A 20 kg battery pack is pushed into a robot from the rear, and a guide on each side must lead it onto its plug and keep it from moving sideways or up. With y measured rearward from the wheel axle, the guide lies flat on an upright wall that runs from y = −165 to 288 mm and has M4 nuts at y = −130, 40 and 210. The seated pack reaches from y = −165 to 175, stands 3 mm off the wall, and has a groove 26 mm high whose floor is 8.5 mm from the wall. At the pack's front the groove's mouth is 34 mm high, and narrows to the 26 mm over 15 mm. If the robot is laid on its side, one guide takes 200 N. The same piece serves both walls, 400 a year, indoors and without grease.

Acetal slides dry against the pack's case, and flat bar of 25 × 8 mm already has the section I need. It leaves 0.5 mm above, below and beside the rail in the groove, and 5 mm of the rail lies inside the pack's side.

The rail is sawn to run from y = −160 to about 257. That is more than 70 mm behind the seated pack, so the groove is caught well before the plug is reached. The rear end is cut on a slant that draws back 14 mm across the thickness and leads the groove on sideways; in height the groove's flared mouth does so.

Three countersunk M4 holes keep the screw heads flush with the sliding face. The section is symmetric about its middle height, so turning the piece over suits the other wall. The 200 N spreads over more than 300 mm of rail, which is a negligible pressure.

The model, in FreeCAD:

```python
"""Battery rail. It runs in a groove of the pack, which it guides onto the socket and holds sideways and down. Its +x face lies on the wall."""

from math import radians, tan

import FreeCAD as App
import Part
from FreeCAD import Vector

PACK_RAIL = (8, 25)
PACK_RAIL_YS = (-160, 250)
PACK_RAIL_LEAD = 60
PACK_RAIL_SCREW_YS = (-130, 40, 210)
CLEAR = {2.5: 2.9, 3: 3.4, 4: 4.5, 5: 5.5, 6: 6.6, 8: 9}
SUNK = {4: 9, 5: 11.2, 6: 13.4}
RIGHT = Vector(1, 0, 0)


def countersink(way, level, spots, m, depth):
    cone = (SUNK[m] - CLEAR[m]) / 2
    holes = []
    for y, z in spots:
        mouth = Vector(level, y, z)
        sink = Part.makeCone(SUNK[m] / 2, CLEAR[m] / 2, cone, mouth, way)
        shank = Part.makeCylinder(CLEAR[m] / 2, depth - cone, mouth + way * cone, way)
        holes.append(sink.fuse(shank))
    return holes


(t, h), (front, rear) = PACK_RAIL, PACK_RAIL_YS
lead = t / 2 * tan(radians(PACK_RAIL_LEAD))

points = [(-t / 2, front), (t / 2, front), (t / 2, rear + lead), (-t / 2, rear - lead)]
outline = Part.makePolygon([Vector(x, y, -h / 2) for x, y in points + points[:1]])
rail = Part.Face(outline).extrude(Vector(0, 0, h))
for hole in countersink(RIGHT, -t / 2, [(y, 0) for y in PACK_RAIL_SCREW_YS], 4, t):
    rail = rail.cut(hole)

result = rail.removeSplitter()
Part.show(result)
```
